A show figure's forearm is a light frame with two side plates. This part is one side plate and must serve on either side of either arm. Eight are needed a year.

Datum: the elbow's axis; x runs to the wrist, and angles are measured from x.

- Elbow bearing: 22 mm outer ring, flush with the plate's inner face; the plate keeps it in.
- Elbow hub: M4 screws at x = 22 and 38.
- Pushrod: M6 bolt 30 mm from the axis at 160 degrees; up to 530 N on this plate, at 50 degrees to the line from bolt to axis.
- Stop: a fixed 12 mm buffered pin, 25 mm from the axis. The plate must meet it when the pin's centre stands at 207 and at 293 degrees.
- Cross blocks: M5 screws at x = 85 and 150.
- Wrist servo's mount: 2.9 mm tapping screws at x = 189.5, y = ±8.
- Wrist bearing's block: M4 screws at x = 234, y = ±10.

One flat outline can combine limb, lever and stops, so I cut it from 3 mm 6061 sheet by laser. All holes are plain, and there is no bend or thread to make it handed.

The limb is 32 mm wide and ends at x = 246. An 18 mm hole on the pivot leaves a rim over the 22 mm bearing ring.

The pushrod's lever is 18 mm wide. Of the 530 N, 406 N act across it and 341 N along it. Where it leaves the hub, 14 mm from the bolt, 406 N bends it with 5.7 N m. On a section of 3 x 18 mm that is 35 MPa, and the force along it adds 6 MPa: 41 MPa in all.

Two horns reach 29 mm from the axis. Seen from there, the 12 mm pin covers asin(6/25) = 13.9 degrees to each side. The horns' flanks therefore lie at 193.1 and 306.9 degrees and meet the buffer along a radial face.

A 44 x 14 mm slot between the cross blocks saves weight.

CAD program (CadQuery, mm):

```python
"""Forearm plate."""

import math
import cadquery as cq

BUFFER_D = 12
WRIST_SERVO_HORN = 16
SIDE_T = 3
ELBOW_LEVER = 30
LEVER_ANGLE = 160
FOREARM_HALF = 15
FOREARM_BLOCKS = (85, 150)
ELBOW_SCREWS = (22, 38)
ELBOW_STOP, ELBOW_HORN, ELBOW_OVERRUN = 25, 29, 3  # a buffered cross pin so far above the elbow; the forearm's horns meet it so many degrees beyond each end of the range
WRIST_BLOCK_X = 222
WRIST_BLOCK_L = 24
WRIST_HORN_X = 213
CRADLE_T = 15
ELBOW_RANGE = (30, 110)


def sin(angle):
    return math.sin(math.radians(angle))


def cos(angle):
    return math.cos(math.radians(angle))


def radial(radius, angle):
    return (radius * cos(angle), radius * sin(angle))


def outline(points, radius):
    """A plate through points, its corners rounded."""
    return cq.Workplane("XY").polyline(points).close().extrude(SIDE_T).edges("|Z").fillet(radius)


CRADLE_X = WRIST_HORN_X - WRIST_SERVO_HORN
CRADLE_SCREWS = [(CRADLE_X - CRADLE_T / 2, y) for y in (-8, 8)]
WRIST_SCREWS = [(WRIST_BLOCK_X + WRIST_BLOCK_L / 2, y) for y in (-10, 10)]


def forearm_plate():
    clear = math.degrees(math.asin(BUFFER_D / 2 / ELBOW_STOP)) + ELBOW_OVERRUN
    opened, closed = ELBOW_RANGE
    heel, toe = 180 + opened - clear, 180 + closed + clear
    lever = (
        cq.Workplane("XY")
        .pushPoints([radial(ELBOW_LEVER / 2, LEVER_ANGLE)])
        .slot2D(ELBOW_LEVER + 18, 18, LEVER_ANGLE)
        .extrude(SIDE_T)
    )
    plate = (
        cq.Workplane("XY")
        .box(WRIST_BLOCK_X + WRIST_BLOCK_L, 2 * (FOREARM_HALF + 1), SIDE_T, centered=(False, True, False))
        .union(cq.Workplane("XY").circle(FOREARM_HALF + 1).extrude(SIDE_T))
        .union(lever)
        .union(outline([(0, 0), radial(ELBOW_LEVER + 5, LEVER_ANGLE + 10), radial(ELBOW_HORN, heel)], 2))
        .union(outline([(0, 0), radial(ELBOW_HORN, toe), (2 * ELBOW_HORN, 0)], 2))
        .copyWorkplane(cq.Workplane("XY"))
        .circle(9)
        .cutBlind(SIDE_T)
    )
    for diameter, spots in (
        (6.2, [radial(ELBOW_LEVER, LEVER_ANGLE)]),
        (5.5, [(x, 0) for x in FOREARM_BLOCKS]),
        (4.5, [(x, 0) for x in ELBOW_SCREWS] + WRIST_SCREWS),
        (3.2, CRADLE_SCREWS),
    ):
        holes = cq.Workplane("XY").pushPoints(spots).circle(diameter / 2).extrude(SIDE_T)
        plate = plate.cut(holes)
    window = cq.Workplane("XY").center(sum(FOREARM_BLOCKS) / 2, 0).slot2D(44, 14).extrude(SIDE_T)
    return plate.cut(window)


result = forearm_plate()
```
